This half of a walking robot's shin lies on the undriven side of the knee. Sizes are from the knee axis and from the middle plane, where the other half meets it. The knee is 20.2 wide on this side, dished to 16 round the axis, and folds from 0 to 110°; a 20 mm plastic disc on the axis, 16.9 to 19 out, guides the shin; the 5.6 mm head of its screw stands on to 21.3. The ankle servo's axis is parallel, 52 below. Its case is 20 wide, reaches 30 up from there, and its face lies 14 out, with a 12 mm boss 2 high and M2 threads 8 above the ankle axis, ±6.5. From 20 up, the case is only 6.5 out on this side, and its two lead sockets face up in that step. The ankle's fork swings 55° both ways with its cheek 16.9 out. Posts in the other half take 2.2 mm screws at 26 below and 14.6 forward, and at 37.2 below and 14 back. Two stacked flat leads, 1.5 x 4.5, enter at the back, 25.5 below and 8.2 to 12.7 out. A blocked joint gives 1.5 N m. Needed: 6,000 a year.

The upper end must clear a wide knee, the lower end must fit inside a fork, so the shell narrows from 24.6 to 16 mm on this side. It is injection-moulded in ABS with walls of 1.8.

The knee cheek is a large flat plate, so I make it 2.8 thick, with its inner face 21.7 out, 1.5 clear of the knee, and 0.9 at its rim. A ring of 22.8 mm reaches in from it to 16.9 and holds the disc in a 20.1 pocket. The disc is already on the knee when this half is fitted, so the outside stays closed.

At the ankle the shell is round about the axis, with a radius of 13.5. A 12.1 bore locates the servo's boss, two M2 screws hold its face, and a notched rib steadies the case.

The lead slot is 2.8 wide for 3.0 of leads, so it grips them. Both shell screws sit in wells here.

The model, in FreeCAD:

```python
"""Shin idler side. X runs down from the knee axis, Z out from the middle plane, and Y backward until the last line mirrors the part."""

import math
import FreeCAD as App
import Part
from FreeCAD import Vector

WALL = 1.8
RIB = 1.2
DRAFT = 1.2  # degrees, on skins
RIB_DRAFT = 0.55  # degrees, on ribs, posts and pockets
GAP = 0.9  # between shells that move on each other
FIT = 0.05  # a side, round what a moulding holds
SHIN = 52
SERVO_TAIL = 30
SERVO_HALF_W = 10
SERVO_FACE = 14
SERVO_BOSS_D = 12
SOCKET_Z = -10.8
CRADLE_X = 17.5  # the notched rib that clocks the case
SERVO_HOLES = [(8, 6.5), (8, -6.5)]
CASE_SEAT = 15.7
CASE_HEAD_D = 4
M2_CLEAR = 2.2
SERVO_PAD = [(-7.5, -7.5, 7), (11, -9.2, 2.5), (11, 9.2, 2.5), (-7.5, 7.5, 7)]
BARREL = 16  # half the width of a link over its servo
CHEEK = BARREL + GAP  # the inner face of a fork
HORN_TOP = 19
HORN_D = 20
SOCKET_D, SOCKET_LEDGE = 22.8, 0.8  # the ring round it
CLEAR_D, WELL_D, SPIGOT_D, SPIGOT = 2.4, 4.7, 4, 1
WELL_SEAT = 2.6  # from where two bosses meet to the screw's head
TIE = 7  # how far a boss may reach to the side wall that it is joined to
CABLE_D, CABLE_W, CABLE_PINCH = 1.5, 4.5, 0.2  # flat, three cores of 22 AWG
CABLE_WAY = CABLE_W + 0.2
KNEE_SIDE = 20.2
SHIN_ROWS = [(-14.3, -30.6, 14.3, 24.5, 6, 6, 5.5), (6, -30.6, 14.3, 24.6, 6, 6, 5.5), (15, -30.6, 13.4, 24.2, 6, 6, 5.5), (20, -28, 12.9, 22.3, 7, 7, 7), (26, -21.5, 13, 19, 7, 6, 7), (30, -17.6, 13.5, 17.3, 6.2, 5.5, 6.2), (34, -14.8, 16.2, 16.2, 5.5, 5.5, 5.5), (38, -13.9, 18.2, BARREL, 5.2, 5.2, 5.2), (44, -13.5, 16, BARREL, 5, 5, 5), (SHIN, -13.5, 13.5, BARREL, 5, 5, 5), (65.5, -13.5, 13.5, BARREL, 5, 5, 5)]
SHIN_ENDS = (20, 14.3, 5.5), (13.5, 13.5, 5)
SHIN_WINDOW = [(-30, -50, 0), (14.5, -50, 0), (14.5, -4.6, 15), (25.3, 25, 0), (-30, 25, 0)]
SHIN_CHEEK = 21.7  # the inner face of its cheeks, which are too flat to be as thin as the wall
SHIN_SCREWS = [(26, -14.6), (37.2, 14)]
SHIN_SLOT = (25.5, 12.1, 90, 2)  # in the hollow of the calf, which leaves the leads room when the knee is folded


def tan(degrees):
    return math.tan(math.radians(degrees))


def through(rows):
    """The curve through rows (x, values ...) that never overshoots them."""
    xs = [r[0] for r in rows]
    rates = [[(v - u) / (b[0] - a[0]) for u, v in zip(a[1:], b[1:])] for a, b in zip(rows, rows[1:])]
    slopes = [rates[0], *([2 * p * q / (p + q) if p * q > 0 else 0 for p, q in zip(a, b)] for a, b in zip(rates, rates[1:])), rates[-1]]

    def at(x):
        k = min(max(sum(v <= x for v in xs) - 1, 0), len(rows) - 2)
        h = xs[k + 1] - xs[k]
        t = min(max((x - xs[k]) / h, 0), 1)
        return [(1 + 2 * t) * (1 - t) ** 2 * a + t * (1 - t) ** 2 * h * p + t * t * (3 - 2 * t) * b + t * t * (t - 1) * h * q
                for a, b, p, q in zip(rows[k][1:], rows[k + 1][1:], slopes[k], slopes[k + 1])]

    return at


def stations(rows, ends, wall=0.0):
    """Evenly spaced sections (x, y0, y1, height, three corner sizes, lean along x) of a body inset by wall, its ends rounded."""
    at, first, last = through(rows), rows[0][0] + wall, rows[-1][0] - wall
    ball = [(wall * math.sin(k * math.pi / 16), wall * math.cos(k * math.pi / 16)) for k in range(-6, 7)]
    fine = []
    for k in range(241):
        x = first + (last - first) * (1 - math.cos(k * math.pi / 240)) / 2
        near = [(at(x + dx), dy) for dx, dy in ball]
        sizes = [min(way * r[i] - dy for r, dy in near) for i, way in enumerate((-1, 1, 1))]
        corners, lean = [max(r - wall, 0.5) for r in at(x)[3:]], 0
        for way, depth, radii in ((1, x - first, ends[0]), (-1, last - x, ends[1])):
            for i, r in enumerate(max(r - wall, 0.5) for r in radii):
                left = math.sqrt(r * r - max(r - depth - 0.07, 0) ** 2)
                sizes[i] -= r - left
                share = min(corners[i] / r, 1)
                corners[i] += (left / r - 1) * r * share ** 3 if share < 1 else left - r
            lean += way * max(1 - depth / max(*radii, 6), 0)
        across = (1 + ((corners[0] + corners[1]) / (0.92 * (sizes[0] + sizes[1]))) ** 8) ** (-1 / 8)
        rise = (1 + (corners[2] / (0.9 * sizes[2])) ** 8) ** (-1 / 8)
        fine.append((x, -sizes[0], sizes[1], sizes[2], corners[0] * across, corners[1] * across, corners[2] * rise, lean))
    run = [0]
    for a, b in zip(fine, fine[1:]):
        run.append(run[-1] + math.hypot(b[0] - a[0], max(abs(v - u) for u, v in zip(a[1:4], b[1:4]))))
    count, along = min(max(round(run[-1] / 2.6), 20), 44), through([(s, *f) for s, f in zip(run, fine)])
    return [along(run[-1] * k / count) for k in range(count + 1)]


def body(rows, ends, wall=0.0):
    """A drafted half body on z = 0, lofted through rows; with wall, the room inside it, open below."""
    sections, floor, slope = [], -1.0 if wall > 0 else 0.0, tan(DRAFT)
    for x, y0, y1, h, r0, r1, rise, lean in stations(rows, ends, wall):
        sides = [[(y + way * (inset + slope * z), z) for inset, z in ((0, floor - 1), (0, h - rise), (0, h - 0.57 * rise), (0.57 * r, h), (r, h))]
                 for y, way, r in ((y0, 1, r0 - slope * h), (y1, -1, r1 - slope * h))]
        points = [Vector(x + lean * slope * z, y, z) for y, z in sides[0] + sides[1][::-1]]
        arch = Part.BSplineCurve()
        arch.buildFromPolesMultsKnots(points, [4, 1, 1, 1, 1, 1, 1, 4], [0, 1, 2, 3, 4, 5, 6, 7], False, 3)
        sections.append(Part.Wire([arch.toShape(), Part.LineSegment(points[-1], points[0]).toShape()]))
    below = Part.makeBox(800, 800, 5, Vector(-400, -400, floor - 5))
    return Part.makeLoft(sections, True, False, False, 8).cut(below).Solids[0]


def outline(points, grow=0.0, z=0.0):
    """The closed outline through corners (x, y, radius), moved outward by grow."""
    corners = [Vector(p[0], p[1], z) for p in points]
    turn = math.copysign(1, sum(a.x * b.y - a.y * b.x for a, b in zip(corners, corners[1:] + corners[:1])))
    edges, ends = [], []
    for k, corner in enumerate(corners):
        a, b = (corner - corners[k - 1]).normalize(), (corners[(k + 1) % len(corners)] - corner).normalize()
        bend = math.atan2(a.cross(b).z, a.dot(b))
        tip = corner + Vector(a.y + b.y, -a.x - b.x, 0) * (turn * grow / (1 + a.dot(b)))
        r = points[k][2] and max(points[k][2] + grow * turn * math.copysign(1, bend), 0.2)
        reach = r * abs(math.tan(bend / 2))
        ends.append((tip - a * reach, tip + (b - a).normalize() * (r / math.cos(bend / 2) - r), tip + b * reach))
    for k, (start, middle, end) in enumerate(ends):
        if (start - ends[k - 1][2]).Length > 1e-6:
            edges.append(Part.LineSegment(ends[k - 1][2], start).toShape())
        if points[k][2]:
            edges.append(Part.Arc(start, middle, end).toShape())
    return Part.Wire(edges)


def prism(points, z0, z1, grow=0.0, draft=RIB_DRAFT):
    """An outline, true at z0, drawn to z1; with a positive draft it narrows toward +z."""
    base = outline(points, grow, z0)
    if not draft:
        return Part.Face(base).extrude(Vector(0, 0, z1 - z0))
    return Part.makeLoft([base, outline(points, grow - (z1 - z0) * tan(draft), z1)], True, True)


def rect(x0, y0, x1, y1, r=0.0):
    return [(x0, y0, r), (x1, y0, r), (x1, y1, r), (x0, y1, r)]


def moved(points, x=0.0, y=0.0, angle=0.0):
    """Corners turned by angle about the origin, then shifted."""
    c, s = math.cos(math.radians(angle)), math.sin(math.radians(angle))
    return [(x + p[0] * c - p[1] * s, y + p[0] * s + p[1] * c, *p[2:]) for p in points]


def peg(x, y, d, z0, z1, draft=RIB_DRAFT):
    """A round of diameter d at z0, drawn to z1; with a positive draft it narrows toward +z."""
    low, high = sorted([(z0, d / 2), (z1, d / 2 - (z1 - z0) * tan(draft))])
    height = high[0] - low[0]
    shape = Part.makeCone(low[1], high[1], height) if draft else Part.makeCylinder(d / 2, height)
    shape.Placement = App.Placement(Vector(x, y, low[0]), App.Rotation(Vector(0, 0, 1), math.degrees(math.atan2(0.8, 0.6))))
    return shape


def turned(profile):
    """The solid of a profile (r, z) about z."""
    points = [Vector(r, 0, z) for r, z in profile]
    return Part.Face(Part.makePolygon(points + points[:1])).revolve(Vector(0, 0, 0), Vector(0, 0, 1), 360)


def shin_form(wall=0.0):
    return body(SHIN_ROWS, SHIN_ENDS, wall)


def well(x, y, toward):
    """The boss for a screw's head, joined to the side wall toward that angle."""
    r = WELL_D / 2 + RIB
    shape = [(-r, -r, r), (TIE, -r, 0), (TIE, r, 0), (-r, r, r)]
    return prism(moved(shape, x, y, toward), -2, 60, 0, -RIB_DRAFT)


def well_holes(x, y):
    """The counterbore for the spigot, the clear hole, and the well that the driver goes down."""
    mouth, r = SPIGOT_D / 2 + FIT, WELL_D / 2
    holes = turned([(0, -1), (mouth + 0.1, -1), (mouth, SPIGOT + 0.1), (CLEAR_D / 2, SPIGOT + 0.1), (CLEAR_D / 2, WELL_SEAT), (r, WELL_SEAT), (r + 70 * tan(RIB_DRAFT), 70), (0, 70)])
    return holes.translated(Vector(x, y, 0))


def bulkhead(window, thick=1.5):
    """The wall that closes a shell along the window of a fork."""
    return prism(window, -2, 40, thick, -RIB_DRAFT).cut(prism(window, -3, 41, -0.3))


def cradle(x, y, angle, reach, half=SERVO_HALF_W):
    """A rib across the servo whose axis is at (x, y), notched for its case; reach is (right, left) of the case's middle."""
    rib = prism(moved(rect(CRADLE_X - RIB / 2, -reach[0], CRADLE_X + RIB / 2, reach[1]), x, y, angle), -2, 45, 0, -RIB_DRAFT)
    return rib.cut(prism(moved(rect(0, -half - FIT, SERVO_TAIL, half + FIT), x, y, angle), -3, 50, 0.15))


def seat(x, y, angle=0.0):
    """The pad that the servo's face is screwed to."""
    return prism(moved(SERVO_PAD, x, y, angle), SERVO_FACE, BARREL - 1, 0, -RIB_DRAFT)


def case_hole(top=CHEEK):
    """The hole for a screw into the servo's face, with its spot face."""
    r, spot = M2_CLEAR / 2, CASE_HEAD_D / 2 + 0.15
    return turned([(0, SERVO_FACE - 0.5), (r, SERVO_FACE - 0.5), (r, CASE_SEAT), (spot, CASE_SEAT), (spot, top), (0, top)])


def servo_holes(x, y, angle=0.0):
    """The pilot for the servo's round boss, with its lead-in, and the holes for its two screws."""
    r = SERVO_BOSS_D / 2 + FIT
    bore = turned([(0, SERVO_FACE - 1), (r + 1.3, SERVO_FACE - 1), (r, SERVO_FACE + 0.3), (r, BARREL + 1), (0, BARREL + 1)])
    return [bore.translated(Vector(x, y, 0)), *[case_hole().translated(Vector(*p, 0)) for p in moved(SERVO_HOLES, x, y, angle)]]


def socket_ring(x, z0, grow=0.0):
    return peg(x, 0, SOCKET_D + 2 * grow, z0, 30, -DRAFT)


def socket(x, grow=0.0):
    """The ring in a cheek round an idler, with its ledge."""
    return socket_ring(x, CHEEK - 1, grow).cut(peg(x, 0, HORN_D - 2 * SOCKET_LEDGE, CHEEK - 2, 31, DRAFT))


def socket_pocket(x):
    return peg(x, 0, HORN_D + 2 * FIT, HORN_TOP, CHEEK - 3, 1.5)


SLOT_END = CABLE_WAY / 2 - SOCKET_Z - 0.4


def lead_slot(x, y, angle, leads):
    """The slot in a leg shell's rear wall, which grips leads that lie on each other"""
    half = (leads * CABLE_D - CABLE_PINCH) / 2
    slot = prism(moved(rect(-9, -half, 9, half), x, y, angle), SLOT_END, -1)
    return slot.common(prism(rect(x - 9, y - 1.8, x + 9, y + 4), -2, 20, 0, 0))


def shin_window():
    """The room for the knee: all between the cheeks but their sockets."""
    return prism(SHIN_WINDOW, -2, KNEE_SIDE + GAP).cut(socket_ring(0, CHEEK))


def shin_half():
    room = shin_form(WALL)
    room = room.cut([seat(SHIN, 0, 180), cradle(SHIN, 0, 180, (25, 25)), bulkhead(SHIN_WINDOW), socket(0, 0.3), *[well(*p, a) for p, a in zip(SHIN_SCREWS, (-48, 90))]])
    room = room.cut(prism(SHIN_WINDOW, SHIN_CHEEK, 40, 0.6, 0).cut(peg(0, 0, HORN_D + 1.2, CHEEK, 41, 0)))
    part = shin_form().cut(room)
    part = part.cut([shin_window(), *servo_holes(SHIN, 0, 180)])
    return part.cut([socket_pocket(0), *[well_holes(*p) for p in SHIN_SCREWS], lead_slot(*SHIN_SLOT)])


shape = shin_half()

result = shape.mirror(Vector(0, 0, 0), Vector(0, 1, 0))
Part.show(result)
```
